- Closes a stack of lens cells inside a sliding barrel, and takes the push of the return spring. Heights run forward from the barrel's rear face.
- Barrel: inside thread 20 x 0.5 mm, from 0 to 2.7 mm, then a relief.
- The last cell's rear face is at 2.4 mm, 18.985 mm across. Its 13.6 mm tail runs rearward through this part.
- Spring: 16.2 mm outside, 0.8 mm wire, seated at 1.4 mm, up to 4.6 N.
- The barrel's rear face strikes a floor with up to 50 N, so nothing may stand out behind it.
- The stack is opened and closed several times while lens gaps are adjusted.
- Quantity: 600 a year.

Because the stack is reopened during adjustment, a threaded ring suits better than cement or a pressed ring. It is turned from brass bar, 20 mm across and 2.2 mm thick, and locked only when the gaps are right.

The rear face lies 0.2 mm inside the barrel, so the barrel takes the impact and the lens stack does not. The front face is lapped flat, to press evenly on the last cell.

The 14.2 mm bore clears the cell's tail by 0.3 mm all round. Behind it a pocket, 16.9 mm across and 1.2 mm deep, centres the spring with 0.35 mm of room all round. It leaves 1 mm of brass under the spring.

Two notches, 1.5 mm wide and 0.6 mm deep, take a lens spanner from the rear. The ring is blackened against stray light.

The part in OpenSCAD (millimetres):

```openscad
// Stack ring. Its rear face is at z = 0, 0.2 mm forward of the barrel's rear face, and z runs forward.
// Names that end in _Z are heights from a datum 10 mm behind the barrel's rear face.

$fn = 96;
eps = 0.01;

LEAD = 0.3;  // lead-in of fine threads and close fits
REAR_FLANGE_Z = 12.4;
// stack ring
RING_D = 20;
RING_Z = 10.2;
RING_BORE_D = 14.2;
// spanner notches
NOTCH_W = 1.5;
NOTCH_DEEP = 0.6;
SPRING_D = 16.2;
SPRING_SEAT_Z = 11.4;
POCKET_D = SPRING_D + 0.7;

// Half section, with its origin at height RING_Z
module section() {
    translate([0, -RING_Z])
        polygon([
            [POCKET_D / 2, RING_Z],
            [RING_D / 2 - LEAD, RING_Z],
            [RING_D / 2, RING_Z + LEAD],
            [RING_D / 2, REAR_FLANGE_Z - LEAD],
            [RING_D / 2 - LEAD, REAR_FLANGE_Z],
            [RING_BORE_D / 2, REAR_FLANGE_Z],
            [RING_BORE_D / 2, SPRING_SEAT_Z],
            [POCKET_D / 2, SPRING_SEAT_Z]
        ]);
}

module ring() {
    difference() {
        rotate_extrude() section();
        // two notches for a lens spanner
        translate([-RING_D, -NOTCH_W / 2, -eps])
            cube([2 * RING_D, NOTCH_W, NOTCH_DEEP + eps]);
    }
}

ring();
```
